Inside a toy robot's arm, this plate holds the servo that lifts the arm sideways and ties it to the hand. The datum is the servo's axis on the face where its ears bear; "down" is toward the hand. The case, 12.2 x 22.8 mm, reaches 6.1 mm above the axis. Its ear holes lie 8.6 mm above and 19.2 mm below. A fork cheek swings past 6.4 mm outward of the datum face, and the shoulder's nearest bosses are 13.6 mm from the axis. The arm's other half has side walls 18.4 mm apart, whose hooks catch over a plate 4.4 mm thick. The hand starts 31.6 mm down, with a slot 17.4 x 4.6 mm, and its screw sits 4 mm below that, 5.5 mm to the outer side. The servo stalls at 0.15 N m, and the hand carries 10 g. One design should serve both arms: 100 a year.

The hooks and the hand's slot both call for 4.4 mm of thickness, so the plate has that throughout. It is filament printed in PLA on the ear face, which keeps the servo's seat flat.

It is 18 mm wide, 0.2 mm clear of each side wall, which leaves 2.65 mm beside the servo window. Stall puts 0.15 / 0.0278 = 5.4 N on each ear screw. Bosses 1 mm high deepen those pilots to 5.4 mm and still pass 1 mm under the fork cheek.

The top end is 11 mm above the axis with 5 mm corner radii. A square corner would swing at 14.2 mm and hit the shoulder's bosses at 13.6; the rounded one swings at 12.2 mm.

A tongue 17 mm wide and 6.6 mm long enters the hand. It has a screw pilot on both sides, so the same plate fits a left or a right arm.

CAD program (FreeCAD, mm):

```python
"""Arm servo plate."""

import FreeCAD as App
import Part
from FreeCAD import Vector

PLAY = 0.2  # round a tongue in its slot
LEAD_IN = 0.5
EDGE = 0.4  # broken edges
PILOT = 1.6
CASE_L = 22.8
CASE_W = 12.2
CASE_UP = 6.8
CASE_NOSE = 6.1
CASE_MID = CASE_NOSE - CASE_L / 2
EAR_PITCH = 27.8
EAR_HOLES = [(0, CASE_MID + end * EAR_PITCH / 2) for end in (1, -1)]
WINDOW = (CASE_W + 0.5, CASE_L + 0.5)
PLATE_HALF, PLATE_T, PLATE_END, PLATE_R = 9, 4.4, 11, 5
EAR_BOSS = (4, 1)
WRIST, WRIST_LOBE, WRIST_TONGUE = 31.6, 2.2, (17, 6.6)
HAND_SCREW = (5.5, 4)  # outward of the arm's middle, below the wrist


def pairs(points):
    """Each point and its mirror image across x = 0."""
    return [(side * x, y) for x, y in points for side in (1, -1)]


def holes(points, d, depth=100):
    """Holes square to the XY plane, to that depth on either side of it."""
    return [Part.makeCylinder(d / 2, 2 * depth, Vector(x, y, -depth)) for x, y in points]


def bosses(points, size, z):
    """Bosses that stand on z, with a chamfered top."""
    made = []
    for x, y in points:
        boss = Part.makeCylinder(size[0] / 2, size[1], Vector(x, y, z))
        top = [e for e in boss.Edges if e.CenterOfMass.z > z + 0.9 * size[1]]
        made.append(boss.makeChamfer(LEAD_IN, top))
    return made


def rectangle(size, at, z):
    """A rectangular wire centred on a point, at height z."""
    x, y = size[0] / 2, size[1] / 2
    corners = [(-x, -y), (x, -y), (x, y), (-x, y), (-x, -y)]
    return Part.makePolygon([Vector(at[0] + a, at[1] + b, z) for a, b in corners])


def flare(size, at=(0, 0), edge=LEAD_IN):
    """Lead-in of a rectangular opening in z = 0."""
    wide = [side + 2 * edge for side in size]
    return Part.makeLoft([rectangle(wide, at, 0), rectangle(size, at, edge)], True, True)


def servo_window():
    """Window for a servo whose ears bear on z = 0, with a lead-in."""
    corner = Vector(-WINDOW[0] / 2, CASE_MID - WINDOW[1] / 2, -CASE_UP)
    return [Part.makeBox(*WINDOW, 2 * CASE_UP, corner), flare(WINDOW, (0, CASE_MID), EDGE / 2)]


def forearm():
    """The plate from its rounded end to the tongue at the wrist."""
    half, tip = WRIST_TONGUE[0] / 2, -WRIST - WRIST_TONGUE[1]
    right = [
        (PLATE_HALF, PLATE_END),
        (PLATE_HALF, -WRIST),
        (half, -WRIST),
        (half, tip + LEAD_IN),
        (half - LEAD_IN, tip),
    ]
    points = right + [(-x, y) for x, y in reversed(right)]
    outline = Part.makePolygon([Vector(x, y, 0) for x, y in points + points[:1]])
    body = Part.Face(outline).extrude(Vector(0, 0, PLATE_T))
    corners = [e for e in body.Edges if e.BoundBox.YMin > PLATE_END - 0.1 and e.BoundBox.ZLength > PLATE_T / 2]
    body = body.makeFillet(PLATE_R, corners)

    lobe = Part.makeCylinder(WRIST_LOBE, PLATE_T, Vector(-PLATE_HALF - EDGE, WRIST_LOBE - WRIST + PLAY, 0))
    return body.multiFuse([lobe, lobe.mirror(Vector(0, 0, 0), Vector(1, 0, 0))]).removeSplitter()


WRIST_SCREWS = pairs([(HAND_SCREW[0], -WRIST - HAND_SCREW[1])])  # both, so that one plate serves either arm

plate = forearm()
for cutter in servo_window():
    plate = plate.cut(cutter)
plate = plate.multiFuse(bosses(EAR_HOLES, EAR_BOSS, PLATE_T)).removeSplitter()
for hole in holes(EAR_HOLES + WRIST_SCREWS, PILOT):
    plate = plate.cut(hole)

result = plate
Part.show(result)
```
